Design the weatherproof skin of a 40.5 kV insulator post. The finished core is 450 mm high, measured from the foot's seat. It is a 32 mm glass-epoxy rod with a steel fitting at each end. Each fitting has a bare flange, 52 mm across and 6 mm thick, and a 43 mm barrel. The lower barrel ends at 59 mm and the upper one starts at 401 mm. Each barrel has a 1.2 mm round at the flange, a 2 mm round at its open end and a 1 mm chamfer there around the rod.

The skin must keep water out of the rod and out of both joints, and give 1,100 mm of creepage between the flanges. The post projects from the pole, 15 to 20 degrees off level, in sun, rain and dust, at -30 to +70 °C. It carries no load of its own. Yearly need: 6,000, all alike.

Silicone sheds water and stands sun and cold. Injected round the finished core, which is first degreased and coated with a silicone primer, it bonds to rod and barrels and leaves no joint for water.

The sheath is 39 mm across, 3.5 mm thick on the rod, and grows to 48 mm over the barrels. Nine sheds follow at 42.6 mm pitch, five of 128 mm and four of 111. The small ones between leave just over 80 mm from one large shed to the next, so dirt and ice bridge them less easily.

The first and last sheds sit over the ends of the steel barrels, which puts the thickest rubber where metal stops and the field is strongest.

Each shed tapers from 5 mm at the root to 2.6 at the rim, with one flat side and 1.2 mm rounds, so it pulls from a mould split lengthwise.

Creepage comes to about 1,112 mm. Sheds of 120 and 103 mm would give only about 1,040, 5% short. A tenth shed at this pitch would close the gap but needs a taller core. So all nine sheds are 8 mm wider instead: each adds 4 mm out and 4 mm back, 72 mm in all, on the same core.

CAD program (FreeCAD, mm):

```python
"""Housing."""

import math

import FreeCAD as App
import Part
from FreeCAD import Vector

POST_H = 450
ROD_D = 32
FLANGE_T = 6
FITTING_L, FOOT_FITTING_L, BARREL_D = 49, 59, 43
SOCKET_LEAD = 1
MOUTH_R = 2
ROOT_R = 1.2
CUFF_D, SHEATH_D, SEAM_Z, SEAM_R = 48, 39, 434, 0.4
SHEDS, SHED_D, SHED_FIRST, SHED_PITCH = 9, (128, 111), 56.5, 42.6
SHED_RIM, SHED_ROOT = 2.6, 5


def rounded_line(points):
    """The edges of an open line through points (x, z, corner radius) in the XZ plane."""
    corners = [Vector(x, 0, z) for x, z, r in points]
    edges = []
    start = corners[0]
    for i in range(1, len(points) - 1):
        corner, radius = corners[i], points[i][2]
        end = following = corner
        if radius:
            back = (corners[i - 1] - corner).normalize()
            ahead = (corners[i + 1] - corner).normalize()
            half = back.getAngle(ahead) / 2
            setback = radius / math.tan(half)
            end, following = corner + back * setback, corner + ahead * setback
            middle = corner + (back + ahead).normalize() * (radius / math.sin(half) - radius)
        edges.append(Part.LineSegment(start, end).toShape())
        if radius:
            edges.append(Part.Arc(end, middle, following).toShape())
        start = following
    edges.append(Part.LineSegment(start, corners[-1]).toShape())
    return edges


# outside, from the foot up to the seam
outline = [(CUFF_D / 2, FLANGE_T, 0)]
for i in range(SHEDS):
    z, rim = SHED_FIRST + i * SHED_PITCH, SHED_D[i % 2] / 2
    below, above = (CUFF_D if i == 0 else SHEATH_D) / 2, (CUFF_D if i == SHEDS - 1 else SHEATH_D) / 2
    outline += [(below, z, 2.5), (rim, z, 1.2), (rim, z + SHED_RIM, 1.2), (above, z + SHED_ROOT, 2.5)]
outline.append((CUFF_D / 2, SEAM_Z - SEAM_R, 0))

# a mould seam that runs round the upper cuff; those along the lengthwise split are not drawn
seam = Part.Arc(
    Vector(CUFF_D / 2, 0, SEAM_Z - SEAM_R),
    Vector(CUFF_D / 2 + SEAM_R, 0, SEAM_Z),
    Vector(CUFF_D / 2, 0, SEAM_Z + SEAM_R),
).toShape()

# over the head and down the inside, around both fittings and the rod
head_z = POST_H - FITTING_L
inside = [
    (CUFF_D / 2, SEAM_Z + SEAM_R, 0),
    (CUFF_D / 2, POST_H - FLANGE_T, 0),
    (BARREL_D / 2, POST_H - FLANGE_T, ROOT_R),
    (BARREL_D / 2, head_z, MOUTH_R),
    (ROD_D / 2 + SOCKET_LEAD, head_z, 0),
    (ROD_D / 2, head_z + SOCKET_LEAD, 0),
    (ROD_D / 2, FOOT_FITTING_L - SOCKET_LEAD, 0),
    (ROD_D / 2 + SOCKET_LEAD, FOOT_FITTING_L, 0),
    (BARREL_D / 2, FOOT_FITTING_L, MOUTH_R),
    (BARREL_D / 2, FLANGE_T, ROOT_R),
    (CUFF_D / 2, FLANGE_T, 0),
]

section = Part.Face(Part.Wire(rounded_line(outline) + [seam] + rounded_line(inside)))
housing = section.revolve(Vector(0, 0, 0), Vector(0, 0, 1), 360)

result = housing
Part.show(result)
```
